- Users lead cables through a passage in an incubator's side wall. This plug closes the chamber end of it when it isn't in use.
- The chamber must still breathe as gas is dosed and as it heats and cools, but only through a sterile vent disc, 25 mm across and 3 mm thick, which the plug carries.
- Datum: the face of the soft silicone ring that lines the passage. The ring's bore is 30 mm and 19 mm deep, its mouth is rounded to 1.5 mm, and its face is 57 mm across.
- Goes in and comes out by hand, without tools, from inside the chamber.
- Humid air at 37 °C, wiping with 70 % ethanol, and 30 minutes at 180 °C between users.
- One per incubator, 1,500 a year.

A plug that seals by being squeezed needs no clamp and comes out by hand. Silicone does that and also stands 180 °C and ethanol. It is pressed in a hot mould; the shape has no undercut.

The stem is 31 mm for the 30 mm bore, so it is squeezed by 1 mm on the diameter. Its last 3 mm taper to 28 mm to find the hole. A 24 mm hollow leaves a wall of 3.5 mm, which gives more easily than a solid stem.

The hollow also holds the vent disc. At 25 mm the disc is 1 mm oversize, so the rubber grips its rim and air can't slip round it. It lies against the 4 mm thick cap, and an 8 mm hole in the cap opens it to the chamber.

The cap is 54 mm across, but only a 36 mm step rests on the ring. That leaves a gap 2 mm high and 9 mm deep all round. It is too low for a fingertip, but a fingernail gets under the cap, and the soft rim then bends up for a grip.

The model, in build123d:

```python
"""Port plug."""

from build123d import *

PORT_BORE = 30
BREATHER = 8


def turned(*steps):
    """A round piece along z from its outline [(diameter, z), ...]."""
    with BuildPart() as piece:
        with BuildSketch(Plane.XZ):
            Polygon(*[(d / 2, z) for d, z in steps], align=None)
        revolve(axis=Axis.Z)
    return piece.part


with BuildPart() as plug:
    add(turned((BREATHER, 6), (54, 6), (54, 2), (36, 2), (36, 0), (PORT_BORE + 1, 0), (PORT_BORE + 1, -12), (PORT_BORE - 2, -15), (24, -15), (24, 2), (BREATHER, 2)))
    fillet(plug.edges().group_by(Axis.Z)[-1], 1.5)

result = plug.part
```
